Each rotor arm of a spraying drone is a thin aluminium tube, bonded into a socket on the body. We need an inner part that gives the joint's safety screws something to hold in and backs the tube up there.

- Tube: 28 mm outside, 26 mm bore, standing on the socket's floor and bonded over 50 mm.
- Datum: the socket's floor. M3 screws enter from two opposite sides, 19 and 33 mm up, through socket and tube.
- The floor has a 2.2 mm hole, 5 mm deep, 10.5 mm off the axis and a quarter turn from the screws, for clocking with a 2 x 8 mm dowel.
- Leads with loose contacts pass through the floor's 16 mm bore and must not catch.
- Rotor thrust of 133 N acts 387 mm beyond the socket's mouth.
- 800 a year.

The tube's 1 mm wall would give an M3 screw only two turns of thread. The sleeve gives it a wall of 4.9 mm, nearly ten turns.

It is 6061 like the tube, so both grow alike with heat and the bond is not sheared. The outside is 25.8 mm, which leaves 0.1 mm all round for epoxy. The bore is 16 mm, flush with the floor's, and both its ends are chamfered so that contacts slide past.

At 42 mm long it covers both rows of screws and ends 8 mm inside the socket's mouth. The tube's support then fades in two steps, not at the one section where thrust bends it most.

It is turned and parted off the bar. One jig holds it for the four cross threads and the reamed dowel hole, because the angle between them decides whether the screws find their threads once the sleeve is out of sight.

CAD program (CadQuery, mm):

```python
"""Arm sleeve. The socket's floor, on which it stands, is at z = 8 (ARM_START), and the tube runs toward +z."""

import cadquery as cq

TUBE_GLUE = 0.2
ARM_D = 28
ARM_START = 8
ARM_WALL = 1  # it sets the twist of the motor's pod on the arm's end at about 85 Hz, between the rotor's 48 to 62 Hz in hover and its blades' 96 to 124 Hz; full thrust makes 93 MPa in it at the socket's mouth
CABLE_BORE = 16
SLEEVE_L = 42
SOCKET_SCREWS = (27, 41)
KEY_D = 2
KEY_L = 8

ARM_BORE = ARM_D - 2 * ARM_WALL

sleeve = (
    cq.Workplane("XY", origin=(0, 0, ARM_START))
    .circle((ARM_BORE - TUBE_GLUE) / 2)
    .circle(CABLE_BORE / 2)
    .extrude(SLEEVE_L)
    .edges("%CIRCLE")
    .edges(cq.selectors.RadiusNthSelector(0))
    .chamfer(1)
    .edges("%CIRCLE")
    .edges(cq.selectors.RadiusNthSelector(-1))
    .chamfer(0.5)
)

# M3 screws through both walls
sleeve_holes = (
    cq.Workplane("XZ")
    .pushPoints([(0, z) for z in SOCKET_SCREWS])
    .circle(3 / 2)
    .extrude(ARM_BORE / 2, both=True)
)

KEY_AT = ((CABLE_BORE + ARM_BORE) / 4, 0, ARM_START)

sleeve_key_hole = cq.Workplane("XY", origin=KEY_AT).circle(KEY_D / 2).extrude(KEY_L / 2 + 1)

result = sleeve.cut(sleeve_holes).cut(sleeve_key_hole)
```
